A worm tilts a camera through this sector; 20,000 a year. Origin: the tilt axis in the plane of the worm's axis; x rearward, y up, z left along the shaft, mm, platform level.

- Worm: brass, greased, single start, right hand, module 1.25, pressure angle 20°, pitch diameter 15, along x at y −23.75. Ratio 26:1.
- Shaft: seat z −2.05 to 22.05, 11.8 across, flats 10.5 apart at the left, narrowing 0.6° a side rightward.
- Frame: side walls at z −2.2 and 22.2.
- Motor: its face stands at x 16, behind the teeth.
- Travel: nose up 30°, down 15°, plus 4.5° each way.
- Switch plungers: x 11.2 (up) and −11.2 (down), z 17.5; pressed to y −6.6 at the ends of travel.
- Lower stop: a wall top at y −6.5, x −17.4 to −15.2, z up to 8.2, met at 19.5° down.

Load: 1.03 N m. Backlash is cut into the worm.

The whole swing is 54° and one tooth pitch is 13.8°, so five teeth do the work of a 26-tooth wheel. Tooth force is 1.03 N m / 16.25 mm = 63 N. Acetal runs well on brass and moulds with the teeth, cams and keyed bore finished.

The teeth wrap round the worm, so they touch it along a line and not at a point. A full throat would lock in the mould. The tooth faces therefore lie 1.7 mm to one side of the worm's axis and 6.3 mm to the other, and the part draws out along the shaft. The middle tooth leans 8.8° to the rear, which brings it to the worm near mid travel.

The hub is 16 mm across and fills the frame to 0.15 mm a side, so it also sets the end play. The flats see about 9 MPa. Two fingers reach out to the switches, level at each end of travel. A heel 3.5 mm thick meets the lower stop.

The part in build123d (millimetres):

```python
"""Tilt sector. Five teeth of a throated worm wheel, keyed by two long flats; z runs along the shaft from the worm's axis.

TILT_Z (the tilt axis), DOWN_STOP_Z and BOARD_Z (the board under the tilt switches) are heights over the product's foot;
WORM_Y, TILT_SWITCH_Y and FINGER_END_Y run rightward from the shaft's middle.
"""

import math
from build123d import *

def sin(angle):
    return math.sin(math.radians(angle))


def cos(angle):
    return math.cos(math.radians(angle))


def tan(angle):
    return math.tan(math.radians(angle))


def polar(radius, angle, aside=0.0):
    """The point at a radius and an angle, moved anticlockwise by aside."""
    return (radius * cos(angle) - aside * sin(angle), radius * sin(angle) + aside * cos(angle))


TILT_RANGE = (-15, 30)  # positive lifts the nose
TILT_OVERRUN = 4.5
TILT_STOPS = (TILT_RANGE[0] - TILT_OVERRUN, TILT_RANGE[1] + TILT_OVERRUN)
RIB_DRAFT = 0.6
LEAD_IN = 0.3
KEY_PRESS = 0.04  # off the bore's diameter and flats, so that it grips the shaft
TILT_Z = 59.5
PRESSURE_ANGLE = 20
BEAM_T = 1.6
TILT_MODULE, WHEEL_TEETH, SECTOR_TEETH, WORM_PITCH_D = 1.25, 26, 5, 15
WHEEL_R, WHEEL_STEP = TILT_MODULE * WHEEL_TEETH / 2, 360 / WHEEL_TEETH
TILT_CENTRES = WHEEL_R + WORM_PITCH_D / 2
WORM_LEAD = math.pi * TILT_MODULE  # the lead angle is under 5 degrees: it holds the load unpowered
WORM_Y = 10
WORM_TIP_R, WORM_ROOT_R = WORM_PITCH_D / 2 + TILT_MODULE, WORM_PITCH_D / 2 - 1.25 * TILT_MODULE
DOWN_STOP_Z = 53
SECTOR_LEAN = 8.8  # of its middle tooth, from straight down toward the rear
SECTOR_ZS, SECTOR_WEB, SECTOR_WEB_R, SECTOR_R = (-1.7, 6.3), 2.4, 14.5, 18  # its faces lie so far from the worm's axis: a half throat, which draws from the mould
SECTOR_RIM_RS, SECTOR_SPAN = (12.2, 14.4), SECTOR_TEETH * WHEEL_STEP - 3
SECTOR_HUB_D, SECTOR_HUB_Y = 16, 12.05
HEEL_L, HEEL_T = 17.6, 3.5  # it meets the lower stop; the upper stop does not touch this part
FINGER_W, FINGER_T, FINGER_IN, FINGER_END_Y = 3.6, 3, 0.4, -9.2  # cams of the tilt switches
SHAFT_SEAT_D, SHAFT_SEAT_FLATS = 11.8, 10.5  # at its left end
TILT_PLUNGER_X = -2.6
TILT_PLUNGER_PRESSED = 10.3  # the cam's face above the board at the end of travel; the switch opens at 10.4
BOARD_Z, BOARD_T = 41, 1.6
BOARD_TOP = BOARD_Z + BOARD_T
TILT_SWITCH_X, TILT_SWITCH_Y = 8.6, -7.5


def fan(inner, outer, span, middle=0.0):
    """A piece of a ring."""
    a, b = middle - span / 2, middle + span / 2
    with BuildSketch() as ring:
        with BuildLine():
            ThreePointArc(polar(outer, a), polar(outer, middle), polar(outer, b))
            Line(polar(outer, b), polar(inner, b))
            ThreePointArc(polar(inner, b), polar(inner, middle), polar(inner, a))
            Line(polar(inner, a), polar(outer, a))
        make_face()
    return ring.sketch


def two_flats(d, flats):
    """A circle with two flats, which face along y."""
    with BuildSketch() as key:
        Circle(d / 2)
        Rectangle(2 * d, flats, mode=Mode.INTERSECT)
    return key.sketch


def taper_key(d, flats, z_from, z_to):
    """Two flats, which face along x, on a seat that narrows toward z_to by a bore's draft: a moulded hub bears on it all along."""
    with BuildPart() as key:
        with BuildSketch(Plane.XY.offset(z_from)):
            add(two_flats(d, flats), rotation=90)
        extrude(amount=z_to - z_from, taper=RIB_DRAFT)
    return key.part


def turned(*points):
    """A solid of revolution about z from (radius, z) points."""
    with BuildPart() as body:
        with BuildSketch(Plane.XZ):
            Polygon(*points, align=None)
        revolve(axis=Axis.Z)
    return body.part


def post(d, z_from, z_to, draft=RIB_DRAFT):
    """A drafted round post: d at z_from, thinner toward z_to."""
    thin = d / 2 - abs(z_to - z_from) * tan(draft)
    return turned((0, z_from), (d / 2, z_from), (thin, z_to), (0, z_to))


def rib(start, end, t, z_from, z_to):
    """A drafted rib between two points: t at z_from, thinner toward z_to."""
    with BuildPart() as wall:
        with BuildSketch(Plane.XY.offset(z_from)):
            SlotCenterPoint((Vector(start) + Vector(end)) / 2, end, t)
        extrude(amount=z_to - z_from, taper=RIB_DRAFT)
    return wall.part


FINGER_DROP = TILT_Z - BOARD_TOP - TILT_PLUNGER_PRESSED  # its underside lies level at the end of travel, so far under the axis
FINGER_PLACES = [Rot(0, 0, end) * Pos(side * (TILT_SWITCH_X - TILT_PLUNGER_X - FINGER_IN),
                                      FINGER_T / 2 - FINGER_DROP - (WORM_Y - SECTOR_ZS[0] - TILT_SWITCH_Y) * tan(RIB_DRAFT))
                 for side, end in zip((1, -1), reversed(TILT_RANGE))]  # on the sector


def flank_point(aside, reach, side):
    """A point of the wheel's flank: the one that touches the worm's thread at reach over its axis and aside of it."""
    r, rise = math.hypot(aside, reach), WORM_LEAD / (2 * math.pi)
    along = rise * math.atan2(aside, reach) + side * (WORM_LEAD / 4 - (r - WORM_PITCH_D / 2) * tan(PRESSURE_ANGLE))
    touch = (reach - WORM_PITCH_D / 2) / (rise * aside / r ** 2 + side * tan(PRESSURE_ANGLE) * reach / r) if side else 0
    return Vector(touch, reach - TILT_CENTRES).rotate(Axis.Z, math.degrees((along - touch) / WHEEL_R))


def tooth_gap():
    """One gap of the worm wheel, straight down; it is conjugate to the worm, which thus bears along a line."""
    first, last, sections, points = SECTOR_ZS[0] / 2, SECTOR_ZS[1] + 0.2, 7, 5
    with BuildPart() as gap:
        for k in range(sections):
            aside = first + (last - first) * k / (sections - 1)
            deepest = math.sqrt((WORM_TIP_R + TILT_MODULE / 4) ** 2 - aside ** 2)
            left, right = ([flank_point(aside, deepest + (WORM_ROOT_R - deepest) * j / (points - 1), side) for j in range(points)] for side in (-1, 1))
            with BuildSketch(Plane.XY.offset(aside)):
                with BuildLine():
                    ThreePointArc(left[0], flank_point(aside, deepest, 0), right[0])
                    Spline(*right)
                    Line(right[-1], left[-1])
                    Spline(*reversed(left))
                make_face()
        loft()
        extrude(gap.faces().sort_by(Axis.Z)[0], amount=1 - first)
    return gap.part


(back, face), middle, hub = SECTOR_ZS, SECTOR_LEAN - 90, SECTOR_HUB_D / 2
web, throat = back + SECTOR_WEB, WORM_PITCH_D / 2 - TILT_MODULE
ends = [WORM_Y + SECTOR_HUB_Y, WORM_Y - SECTOR_HUB_Y]
with BuildPart() as sector:
    with BuildSketch(Plane.XZ.rotated((0, 0, middle - SECTOR_SPAN / 2))):  # rim
        Polygon((hub, back), (WHEEL_R + TILT_MODULE, back), (WHEEL_R + TILT_MODULE, 0), (SECTOR_R, 0), (SECTOR_R, face), (SECTOR_RIM_RS[1], face),
                (SECTOR_RIM_RS[0], web), (hub, web), align=None)
        with Locations((TILT_CENTRES, 0)):
            Circle(throat, mode=Mode.SUBTRACT)
    revolve(axis=Axis.Z, revolution_arc=SECTOR_SPAN)
    with PolarLocations(0, SECTOR_TEETH + 1, SECTOR_LEAN - SECTOR_TEETH * WHEEL_STEP / 2, (SECTOR_TEETH + 1) * WHEEL_STEP):
        add(tooth_gap(), mode=Mode.SUBTRACT)
    with BuildSketch(Plane.XY.offset(back)):  # web, from the heel to the rear finger
        add(fan(hub - 1, SECTOR_WEB_R, 204, -83))
    extrude(amount=SECTOR_WEB)
    with PolarLocations(0, 3, middle - 2 * WHEEL_STEP, 6 * WHEEL_STEP):
        add(rib((hub - 0.5, 0), (SECTOR_RIM_RS[1] - 0.6, 0), BEAM_T, web, face - 1.5))
    with BuildSketch(Plane.XY.offset(back)):
        with Locations(Rot(0, 0, TILT_STOPS[0]) * Pos(-HEEL_L, DOWN_STOP_Z - TILT_Z - 0.04)):
            Rectangle(HEEL_L - hub / 2, HEEL_T, align=(Align.MIN, Align.MIN))
    extrude(amount=face - back, taper=RIB_DRAFT)
    with BuildSketch(Plane.XY.offset(back)):
        with Locations(*FINGER_PLACES):
            RectangleRounded(FINGER_W, FINGER_T, 0.5)
    extrude(amount=WORM_Y - FINGER_END_Y - back, taper=RIB_DRAFT)
    add([post(SECTOR_HUB_D, web, end) for end in ends])
    add(taper_key(SHAFT_SEAT_D - KEY_PRESS, SHAFT_SEAT_FLATS - KEY_PRESS, *ends), mode=Mode.SUBTRACT)
    chamfer(sector.faces().sort_by(Axis.Z)[-1].inner_wires()[0].edges(), LEAD_IN)

result = sector.part
```
